This is the wall of a vehicle's chassis beside one wheel, and the wheel's whole drive hangs on it.

The datum is the wall's lower corner next to the battery bay, with x toward the vehicle's end and z up. The wall fills 301 mm in x and 251 mm in z, between floor, top cover, end plate and bay panel.

- The axle is at (241, 59). The gearmotor enters from outside; its body passes an 89 mm circle, and eight M6 screws on a 102 mm circle, the first 22.5° above the horizontal, hold it. They reach 10 mm past its flange.
- Floor screws, M5, at x = 40 and 165; cover and deck screws at x = 40, 140 and 285; end plate screws at z = 20, 144 and 231. All enter the wall's edges on its mid-plane.
- A bar behind the bay's seam has M5 threads at x = 10, z = 20, 125.5 and 231.
- At the tyre's contact, 230 mm below the axle and 140 mm outside the wall, act 650 N upward and 520 N sideways.
- Outdoor use. 100 a year.

The wall takes screws through its face and into its edges, so one thick plate replaces a thin sheet with welded flanges. It is laser cut from 10 mm 6061-T6, drilled, tapped and powder coated. Ten millimetres leaves 2.5 mm of metal on each side of an M5 edge thread.

An 89.3 mm hole centres the gearmotor and lets its body through. Around it are eight M6 threads through the full thickness. The wheel's load makes 650 × 0.14 + 520 × 0.23 = 211 N m; the most loaded screw takes 4 × 211/(8 × 0.102) = 1.0 kN, which 10 mm of thread carries.

The edge threads are 11 to 14 mm deep, the deepest in the top edge, where the deck pulls. Three 5.5 mm holes near the bay take the screws into the seam's bar.

The part in CadQuery (millimetres):

```python
"""Side plate, drawn flat: x and y are the brief's x and z plus 80 and 171, and z runs through the thickness."""

import cadquery as cq

LENGTH = 1102
CLEARANCE = 168
TYRE_D = 460
AXLE_X = (LENGTH - TYRE_D) / 2
AXLE_Z = TYRE_D / 2
MOTOR_PILOT = 89
MOTOR_PCD = 102
MOTOR_SCREWS = 8
CHASSIS_X = 387
CHASSIS_TOP = 425
BAY_X = 80
SIDE_T = 10
END_T = 6
COVER_T = 3
INSIDE_X = CHASSIS_X - END_T
FLOOR_Z, CEILING_Z = CLEARANCE + COVER_T, CHASSIS_TOP - COVER_T
SIDE_H = CEILING_Z - FLOOR_Z
JOINER_PITCH = 20
SEAM_ZS, END_ZS = (191, 296.5, 402), (191, 315, 402)  # screws along the module seams and the end plates
COVER_XS, SPACER_X = (120, 245, 365), 220
PITCH = {2.5: 0.45, 3: 0.5, 4: 0.7, 5: 0.8, 6: 1, 8: 1.25, 12: 1.75}
CLEAR = {2.5: 2.9, 3: 3.4, 4: 4.5, 5: 5.5, 6: 6.6, 8: 8.5, 12: 13}


def edge_holes(plate, points, angle, depth=11):
    """Cuts tapped M5 holes into an edge of the plate, whose outward direction is +y turned by angle."""
    d = 5
    core = round(d - PITCH[d], 1)
    core_depth = depth + 3 * PITCH[d]
    drill = (
        cq.Workplane("XY")
        .polyline([
            (0, 0.2),
            (d / 2, 0.2),
            (d / 2, -depth),
            (core / 2, -depth),
            (core / 2, -core_depth),
            (0, -core_depth - 0.3 * core),
        ])
        .close()
        .revolve(360, (0, 0, 0), (0, 1, 0))
        .rotate((0, 0, 0), (0, 0, 1), angle)
    )
    for x, y in points:
        plate = plate.cut(drill.translate((x, y, SIDE_T / 2)))
    return plate


part = (
    cq.Workplane("XY")
    .box(INSIDE_X - BAY_X, SIDE_H, SIDE_T, centered=False)
    .translate((BAY_X, FLOOR_Z, 0))
    .faces(">Z")
    .workplane(origin=(0, 0, 0))
    .pushPoints([(BAY_X + JOINER_PITCH / 2, z) for z in SEAM_ZS])
    .hole(CLEAR[5])
)

# The motor screws go in from outside, through the flanges of the wheel's bearing carrier and of the gearmotor:
# with them out, the whole drive draws out of the side plate.
part = (
    part.faces(">Z")
    .workplane(origin=(AXLE_X, AXLE_Z, 0))
    .hole(MOTOR_PILOT + 0.3)
    .faces(">Z")
    .workplane(origin=(AXLE_X, AXLE_Z, 0))
    .polarArray(MOTOR_PCD / 2, 180 / MOTOR_SCREWS, 360, MOTOR_SCREWS)
    .hole(6)
)

part = edge_holes(part, [(x, CEILING_Z) for x in (*COVER_XS[::2], SPACER_X)], 0, 14)
part = edge_holes(part, [(x, FLOOR_Z) for x in COVER_XS[:2]], 180)
part = edge_holes(part, [(INSIDE_X, z) for z in END_ZS], -90, 12)

result = part
```
